A feeder's plastic tubes lie across a horizontal rod. This upright holds that rod at the side of the platform and lets the operator set its height.

Datum: the axis of an M3 thread in the platform's edge, 3 mm below its top. The thread sits in a notch 13 mm wide, 2.5 mm deep and open over the platform's full 6 mm. The rod is 10 mm thick and 46 mm long, with an M3 thread in its end; it reaches inward from your piece. Its axis must be settable from 11 to 27 mm above the datum, and the upright should lean at least 5° either way with its screw slack.

Outside the platform's edge there are 5 mm for everything, screw heads included. The tubes press with 5 N, but a careless hand may put 50 N anywhere on the rod, and nothing may stay bent. 300 a year.

The hand decides the material. With 50 N on the rod's free end, the moment at the arm's mid-plane is 50 × 47.25 = 2,360 N mm. Beside the height slot the arm has 8.4 × 2.5 mm of metal, 8.75 mm³, so it sees 270 MPa. Soft stainless yields at about 210 MPa and would stay bent; hard-rolled spring steel 301 doesn't.

It is a flat strip, laser cut and tumbled, 12 mm wide and 36.5 mm long. At 2.5 mm thick it fills the notch's depth and lies flush with the platform's edge, so only screw heads and washers stand outside.

Width 12 mm in a 13 mm notch lets it lean about 8° before its corners touch, and the notch then takes the push.

A slot 3.6 mm wide lets the rod's screw travel from 10 to 28 mm above the lower one. Friction under the tightened screw holds the height.

CAD program (build123d, mm):

```python
"""Short arm."""

from build123d import *

CLEAR = {3: 3.4, 4: 4.5, 5: 5.5}
ARM_W, ARM_T, ARM_FOOT, ARM_SLOT, SLOT_FROM, SLOT_END = 12, 2.5, 3.5, 3.6, 10, 5
SHORT_L = 33
CORNER_R = 1
length = SHORT_L

with BuildPart() as arm:
    with BuildSketch():
        with Locations((0, (length - ARM_FOOT) / 2)):
            RectangleRounded(ARM_W, length + ARM_FOOT, CORNER_R)
        Circle(CLEAR[3] / 2, mode=Mode.SUBTRACT)
        SlotCenterPoint((0, (SLOT_FROM + length - SLOT_END) / 2), (0, SLOT_FROM), ARM_SLOT, mode=Mode.SUBTRACT)
    extrude(amount=ARM_T)

result = arm.part
```
